Bathers choose between spout and hand shower by a knob on the front of the mixer. Design that knob, for 30,000 mixers a year.

Distances are from the body's front face, along the spindle:
- A bonnet flange, 35 mm across, ends at 2 mm. A hexagon, 21 mm over its corners, ends at 8 mm.
- A clip, 16 mm across, ends at 9.2 mm.
- The brass spindle has an 8 mm square, its corners rounded to 9.9 mm diameter, from 10.5 to 23.5 mm.

The knob turns 90 degrees between stops. Wet, soapy hands use it, and someone will force it with 6 N·m. It must hide the hexagon and the clip, and come off for service from below, where the spout runs 52 mm under the axis. The finish is to match brushed steel.

Soapy fingers need corners to push on, so the knob is a 30 mm square, its corners rounded to a 36 mm circle. It starts 0.5 mm clear of the bonnet's flange and ends at 27.5 mm.

Zinc die casting gives the hollow shape in one shot, and satin nickel gives the colour. The walls are 2.2 mm, and the cavity is open at the back and swallows hexagon and clip. A 16 mm boss inside stops at 11.5 mm, clear of the clip.

A cast socket needs draft, and a tapered one would rock on the square. It is therefore cored at 7.1 mm and broached parallel to 8.05 mm over 12 mm, with 1.5 mm beyond for chips. At 6 N·m the spindle's flats press on it with some 43 MPa at their edges.

An M4 set screw in the boss holds the knob. Its 5 mm key hole faces down, out of sight, at one end of the turn.

CAD program (CadQuery, mm):

```python
"""Knob. z runs forward along the spindle, and the body's front face lies at z = 19.5."""

import cadquery as cq

SCREW_D = 4
ACCESS_D = 5  # the set screw's key hole
SOCKET_PLAY, SOCKET_STOCK, CHIP_ROOM = 0.05, 0.9, 1.5  # the socket is cored small and broached
SPINDLE_END = 43
SPINDLE_AF = 8
KNOB_AF, KNOB_D, KNOB, KNOB_T = 30, 36, (22, 47), 2.2
KNOB_BOSS, KNOB_BOSS_Z, KNOB_SCREW_Z = 16, 31, 37


def bore(d, z0, z1):
    return cq.Workplane("XZ", origin=(0, 0, KNOB_SCREW_Z)).workplane(offset=z0).circle(d / 2).extrude(z1 - z0)


def turned(*profile):
    """Revolves a profile of (diameter, z) about z."""
    points = [(d / 2, z) for d, z in profile]
    return cq.Workplane("XZ").polyline(points).close().revolve(360, (0, 0, 0), (0, 1, 0))


def rounded_square(af, radius):
    return cq.Sketch().rect(af, af).vertices().fillet(radius)


def cored_socket(af, mouth, end):
    return (
        cq.Workplane("YX", origin=(0, 0, end + CHIP_ROOM))
        .placeSketch(rounded_square(af - SOCKET_STOCK, 0.5))
        .extrude(end + CHIP_ROOM - mouth, taper=-1)
    )


def broached_socket(af, mouth, end):
    return cq.Workplane("XY", origin=(0, 0, (mouth + end) / 2)).box(af + SOCKET_PLAY, af + SOCKET_PLAY, end - mouth)


def knob_casting():
    back, roof = cq.Workplane("XY", origin=(0, 0, KNOB[0])), KNOB[1] - KNOB_T
    outside = back.rect(KNOB_AF, KNOB_AF).extrude(KNOB[1] - KNOB[0], taper=0.6).intersect(
        turned((0, KNOB[0]), (KNOB_D, KNOB[0]), (KNOB_D - 0.6, KNOB[1] - 0.8), (KNOB_D - 2.2, KNOB[1]), (0, KNOB[1]))
    )
    cavity = (
        cq.Workplane("XY", origin=(0, 0, KNOB[0]))
        .placeSketch(rounded_square(KNOB_AF - 2 * KNOB_T, 7))
        .extrude(roof - KNOB[0], taper=1.2)
    )
    boss = cq.Workplane("YX", origin=(0, 0, roof)).circle(KNOB_BOSS / 2).extrude(roof - KNOB_BOSS_Z, taper=1.7)
    return (
        outside.cut(cavity)
        .union(boss)
        .edges(cq.selectors.BoxSelector((-KNOB_D, -KNOB_D, roof - 0.01), (KNOB_D, KNOB_D, roof + 0.01)))
        .fillet(0.8)
        .cut(cored_socket(SPINDLE_AF, KNOB_BOSS_Z, SPINDLE_END))
    )


result = (
    knob_casting()
    .cut(broached_socket(SPINDLE_AF, KNOB_BOSS_Z, SPINDLE_END))
    .cut(bore(SCREW_D, 0, KNOB_BOSS / 2))
    .cut(bore(ACCESS_D, KNOB_AF / 2 - 2 * KNOB_T, KNOB_AF / 2))
)
```
